The station's earth conductor needs a bolting point low on the front of a transformer tank.

- Datum: the tank's upright front face and the top of its floor plate. The floor plate projects 15 from that face and may be welded to.
- The conductor ends in a lug for an M12 bolt. The lug may lie above or below the bolting point and reaches up to 28 from the bolt's axis, so it must clear the floor plate's edge.
- A stiffening rib overhangs by 50, at 89 above the floor plate.
- The oil-tight weld between the tank's wall and the floor plate runs along the foot of the front face, and is made before the tab goes on.
- People work beside it, so no sharp outer corners.
- Outdoors, in rain and splashed dirt.
- One per transformer, 600 a year.

A flat tab laid on the projecting floor plate is enough, so I laser-cut it from 5 mm S235, which welds readily to the tank and is painted with it, except where the conductor's lug seats. Bare steel rusts there in the rain and spoils the earth's contact, so I have the seat coated with contact grease on both faces before the transformer is shipped, and cleaned and greased again when the lug is bolted on.

It is 36 wide and 66 long, and starts 6 from the tank's face. The inner 9 rest on the floor plate. The hole, 13.5 for an M12 bolt, lies 48 from the tank's face and so 33 beyond the floor plate's edge; a lug reaching 28 clears that edge even from below. Beyond the hole's centre 24 of plate remain, and 18 to each side, so a 24 washer sits fully on the tab.

The two free corners are rounded to 5. There is no bend, because the floor plate already holds the tab level, well below the rib.

The 6 are there for the bead of the wall's weld, some 4 wide: a square inner end that reached the tank's face would foul it, and the tab wouldn't seat. The 9 on the floor plate are welded along both sides and, from below, along the floor plate's edge. The inner end stays unwelded, since the 2 between it and the wall's bead are too narrow for a torch. The bead under the tab may be 3 wide at most, which leaves 2 to a lug that reaches 28 from below.

CAD program (FreeCAD, mm):

```python
"""Earth tab."""

import FreeCAD as App
import Part
from FreeCAD import Vector

CLEAR = {4: 4.5, 6: 6.6, 8: 9, 10: 11, 12: 13.5, 16: 18, 20: 21}
EARTH_TAB_W = 36
EARTH_TAB_L = 66
EARTH_TAB_GAP = 6  # to the tank's face, past the bead at its foot
EARTH_TAB_T = 5
EARTH_TAB_HOLE_OUT, EARTH_TAB_CORNER = 48, 5

plate = Part.makeBox(EARTH_TAB_W, EARTH_TAB_L, EARTH_TAB_T,
                     Vector(-EARTH_TAB_W / 2, -EARTH_TAB_GAP - EARTH_TAB_L, 0))
corners = [e for e in plate.Edges
           if abs(e.CenterOfMass.y + EARTH_TAB_GAP + EARTH_TAB_L) < 0.01
           and abs(e.CenterOfMass.z - EARTH_TAB_T / 2) < 0.01]
plate = plate.makeFillet(EARTH_TAB_CORNER, corners)
# The lug's seat round it, on both faces, is greased instead of painted
hole = Part.makeCylinder(CLEAR[12] / 2, EARTH_TAB_T + 2,
                         Vector(0, -EARTH_TAB_HOLE_OUT, -1))

result = plate.cut(hole)
Part.show(result)
```
